To seal the 6 mm stem of a panel valve, a soft ring between two washers, 10 mm in diameter, has to be squeezed and later re-tightened from the front. The washers' outer face lies 15 mm in front of the panel's back. The valve's neck is threaded M14 x 1 and ends at 12 mm; a panel nut covers it up to 4.6 mm, and the handwheel's underside comes down to 18.5 mm. If a user forces the valve past fully open, the stem pushes outward on the washers with about 600 N. Quantity: 1,000 a year, two for each oven.

There are 13.9 mm between panel nut and handwheel, and the nut uses 10.5 of them. It sits from 6.5 to 17 mm, leaving 1.9 mm below and 1.5 mm above.

It is made from 17 mm brass hexagon bar, which takes a spanner from the front. The M14 x 1 thread is 7 mm long and engages the neck by 5.5 mm. Another 1.5 mm of thread is left for following the ring as it wears.

A 2 mm roof presses the washers, with a 6.5 mm hole that clears the stem. At 600 N the roof carries 600 / (π × 13) = 14.7 N per mm round its edge. On a lever of about 2.4 mm that bends it to roughly 53 MPa, well within what brass bears. All of it is drilled and tapped from one end.

The part in build123d (millimetres):

```python
"""Packing nut. z = 0 is the washers' outer face, 15 mm in front of the panel's back; z points to the user."""

from build123d import *

NECK_D = 14
NECK_PITCH = 1
HEXAGON = 17
NUT_ROOF, NUT_DEPTH, NUT_TAP, NUT_BORE = 2, 8.5, 7, 6.5
SUB = Mode.SUBTRACT


def rod(d, z0, z1, mode=Mode.ADD):
    with Locations((0, 0, (z0 + z1) / 2)):
        Cylinder(d / 2, abs(z1 - z0), mode=mode)


def hexagon(flats, z0, z1):
    with BuildSketch(Plane.XY.offset(z0)) as section:
        RegularPolygon(flats / 2, 6, major_radius=False)
    extrude(section.sketch, z1 - z0)


with BuildPart() as nut:
    hexagon(HEXAGON, -NUT_DEPTH, NUT_ROOF)
    for d, top in ((NECK_D, NUT_TAP - NUT_DEPTH), (NECK_D - NECK_PITCH, 0), (NUT_BORE, NUT_ROOF)):
        rod(d, -NUT_DEPTH, top, SUB)

result = nut.part
```
